A cup closes one end of a glass vacuum capacitor and carries its current to ground. Datum: the outside of its floor, z = 0, with the mouth toward positive z.

- Ground flange: a 50.4 mm pocket round the cup from z = 0 to 4, with a web under the floor.
- A bearing tube with a 20.9 mm spigot enters the floor on the axis.
- A bellows with a 21 mm bore joins the inside of the floor, vacuum-tight, by a flat end lip from 29 to 31 mm in diameter.
- Borosilicate glass (expansion 3.3e-6 per K) seals to the rim, which has a 53.6 mm bore and ends at z = 28.5. The glass covers the last 3 mm.
- A moving disc, 50.1 mm across with a 2 mm rounded lower edge, comes down to z = 17.6 and must not touch.
- Vacuum inside, 1 bar outside; 50 A RMS at 13.56 MHz.
- 1,500 a year.

Copper shrinks about 14e-6 per K more than this glass. Over 500 K and 53.6 mm that is 0.38 mm, so the rim has to yield or the glass cracks. I use oxygen-free copper, which is soft, gives off little gas and carries the current.

The cup is deep-drawn from 0.8 mm sheet, which suits 1,500 a year, and then its rim is turned. The bore runs straight for the last 3.6 mm. Outside, the wall thins from 0.13 mm there to 0.09 mm where the glass begins and 0.04 mm at the edge.

The neck is 50.2 mm outside, which leaves 0.1 mm a side for solder in the flange. Above 12.5 mm the wall opens toward the mouth. This clears the moving disc by about 0.6 mm and lets the cup leave its tools. A 21 mm hole in the floor takes the tube's spigot and matches the bellows' bore.

The model, in CadQuery:

```python
"""Drive cap."""

import math

import cadquery as cq

SEAM_AT = 32.5
CAP_AT = 3
SOLDER_PLAY = 0.2
SHEET = 0.8
NECK_D, NECK_H, MOUTH_D = 50.4, 12.5, 53.6
KNEE_R = 5
SEAL_L, SEAL_T, FEATHER = 3, 0.09, 0.04  # the edge in the glass
LIP_L, LIP_T, LIP_STOCK = 3.6, 0.13, 0.2  # its straight bore, the wall there, and what is bored from the drive cap's
GLASS_D = 66.7
COLLAR_H = 4
BELLOWS_BORE = 21
CAP_H = SEAM_AT - COLLAR_H + SEAL_L - CAP_AT
NECK_BORE = NECK_D - SOLDER_PLAY - 2 * SHEET
DRIVE_BORE = [(MOUTH_D / 2, CAP_H), (MOUTH_D / 2, CAP_H - LIP_L), ((NECK_BORE - LIP_STOCK) / 2, NECK_H)]
DRIVE_EDGE = [(MOUTH_D / 2 + FEATHER, CAP_H), (MOUTH_D / 2 + SEAL_T, CAP_H - SEAL_L), (MOUTH_D / 2 + LIP_T, CAP_H - LIP_L),
              (NECK_D / 2, NECK_H)]
GLASS_R = GLASS_D / 2

# the flare above the neck, and the centre of the knee's arcs
FLARE = math.atan2(MOUTH_D / 2 - LIP_STOCK - NECK_BORE / 2, CAP_H - LIP_L - NECK_H)
KNEE_X = NECK_BORE / 2 + KNEE_R
KNEE_Z = NECK_H - KNEE_R * math.tan(FLARE / 2)


def revolved(points):
    return cq.Workplane("XZ").polyline(points).close().revolve(360, (0, 0, 0), (0, 1, 0))


def punch(t):
    """The punch, grown by t at its bottom and sides."""
    neck = NECK_BORE / 2 + t
    mouth = MOUTH_D / 2 - LIP_STOCK + t
    bottom = SHEET - t
    corner_r = 2 * SHEET + t
    knee_r = KNEE_R - t
    return (
        cq.Workplane("XZ")
        .moveTo(0, bottom)
        .lineTo(neck - corner_r, bottom)
        .tangentArcPoint((neck, bottom + corner_r), relative=False)
        .lineTo(neck, KNEE_Z)
        .tangentArcPoint(
            (KNEE_X - knee_r * math.cos(FLARE), KNEE_Z + knee_r * math.sin(FLARE)), relative=False
        )
        .lineTo(mouth, CAP_H - LIP_L - t * math.tan(FLARE / 2))
        .lineTo(mouth, CAP_H)
        .lineTo(0, CAP_H)
        .close()
        .revolve(360, (0, 0, 0), (0, 1, 0))
    )


result = (
    punch(SHEET)
    .cut(punch(0))
    .cut(cq.Workplane("XY").circle(BELLOWS_BORE / 2).extrude(SHEET, both=True))
    .cut(revolved(DRIVE_BORE + [(0, NECK_H), (0, CAP_H)]))
    .cut(revolved(DRIVE_EDGE + [(GLASS_R, NECK_H), (GLASS_R, CAP_H)]))
)
```
